Plastic strap, 12.7 mm wide and up to 1 mm thick, is sheared between this fixed part and a rocking blade, at least 250,000 times. The part sits in two 18 mm bores in line. Measured along them from the strap-side wall's outer face, the walls fill 0 to 8.5 mm and 39.5 to 46 mm inward, and the strap enters from the free end outside, where there is 29 mm of room. The blade is an 11 mm rod on the same axis. At rest its flat lies 1.5 mm above the axis, and it cuts downward on the nose side with 12 N m. A 6 mm arm crosses it 35.5 mm inward, comes out only on the side away from the nose, and swings from 5 degrees below level up through 21 degrees. A screw with a 4 mm dog comes up from below, 4.5 mm inward. A second strap must pass uncut over a shelf 11.5 mm below the axis. Make 3,000 a year.

The fixed edge must stay sharp and lie within hundredths of the blade, so this is a tube of 16MnCr5, case-hardened to 60 HRC and ground inside and out. It is 72 mm long and reaches 26 mm past the wall. Its 18 mm diameter leaves 2.5 mm over the shelf for the other strap.

The slot is 1.5 mm wide, runs from the axis upward and is 25 mm deep. Its lower lip on the nose side is the cutting edge. The mouth is chamfered, and the lips are eased where the strap runs in and out.

Each cut presses on that lip with 12 / 0.0055 = 2.2 kN and tries to open the slot's end. The slot therefore ends in a 2 mm drilled hole, flush with the lip. I estimate 930 to 1,055 MPa there; this is the place to test.

A window 6.2 mm wide lets the arm swing 25 degrees, and its ends stop the blade. A 4 mm hole takes the dog, which holds the tube against the cutting torque.

The model, in CadQuery:

```python
"""Cutter housing. The lower lip of the slot, on the nose side, is the fixed edge of the shear.

The tube lies along z, which points to the strap side; y is up, and the nose lies toward -x.
The origin is 23 mm inward from the strap-side wall's outer face. Names that end in _Y
give places inward from the origin, which is toward -z.
"""

from math import asin, radians, sin
import cadquery as cq

PLAY = 0.05
HOUSING_D, BLADE_D, HOUSING_Y, HOUSING_NOSE = 18, 11, (-49, 23), (2, 4)
CUT_SLOT, CUT_DEPTH, CUT_LEAD = 1.5, 25, 1
CUT_ROOT_D = 2  # the slot ends in a drilled hole, flush with its lower lip
CUT_ROOT = -HOUSING_Y[0] - CUT_DEPTH + CUT_ROOT_D / 2
HOUSING_SCREW_Y = -18.5
DOG = (4, 3)
ARM_D, ARM_Y, ARM_REST = 6, 12.5, -5  # blade lever
ARM_WINDOW_W, BLADE_SWING = 6.2, 25  # the window's ends stop the blade
ARM_WINDOW_LOW = HOUSING_D / 2 * sin(radians(ARM_REST) - asin(ARM_D / HOUSING_D))
ARM_WINDOW_TOP = HOUSING_D / 2 * sin(radians(ARM_REST + BLADE_SWING) + asin(ARM_D / HOUSING_D))


def lathe(outline):
    """A solid of revolution about z, from (diameter, z)."""
    points = [(d / 2, z) for d, z in outline]
    return cq.Workplane("XZ").polyline(points).close().revolve(360, (0, 0, 0), (0, 1, 0))


def housing_outline():
    d, (near, far) = HOUSING_D - PLAY, (-y for y in HOUSING_Y)
    return [(d - 1, far), (d, far + 0.5), (d, near - HOUSING_NOSE[1]), (d - 2 * HOUSING_NOSE[0], near)]


near, far = (-y for y in HOUSING_Y)
housing = lathe([(BLADE_D, far), *housing_outline(), (BLADE_D, near)])

slot = (
    cq.Workplane("YZ")
    .polyline([(0, CUT_ROOT), (CUT_SLOT, CUT_ROOT), (CUT_SLOT, near - CUT_LEAD), (CUT_SLOT + CUT_LEAD, near),
               (-CUT_LEAD, near), (0, near - CUT_LEAD)])
    .close()
    .extrude(HOUSING_D, both=True)
)
slot_root = (
    cq.Workplane("YZ")
    .center(CUT_ROOT_D / 2, CUT_ROOT)
    .circle(CUT_ROOT_D / 2)
    .extrude(HOUSING_D, both=True)
)
housing = housing.cut(slot.union(slot_root))

ease = CUT_SLOT / 2 + CUT_LEAD  # eases the lips where the strap runs in and out
lip_ease = (
    cq.Workplane("XY", origin=(0, CUT_SLOT / 2, near))
    .pushPoints([(-HOUSING_D / 2, 0), (HOUSING_D / 2, 0)])
    .polygon(4, 2 * ease)
    .extrude(ease - CUT_DEPTH)
)
housing = housing.cut(lip_ease)
for side in (1, -1):
    cone = cq.Solid.makeCone(
        ease, 0, ease,
        pnt=cq.Vector(side * HOUSING_D / 2, CUT_SLOT / 2, near - CUT_DEPTH + ease),
        dir=cq.Vector(-side, 0, 0),
    )
    housing = housing.cut(cq.Workplane(obj=cone))

arm_window = (
    cq.Workplane("YZ")
    .center((ARM_WINDOW_LOW + ARM_WINDOW_TOP) / 2, -ARM_Y)
    .slot2D(ARM_WINDOW_TOP - ARM_WINDOW_LOW, ARM_WINDOW_W)
    .extrude(HOUSING_D)
)
screw_hole = cq.Workplane("XZ").center(0, -HOUSING_SCREW_Y).circle(DOG[0] / 2).extrude(HOUSING_D)
housing = housing.cut(arm_window).cut(screw_hole)

result = housing
```
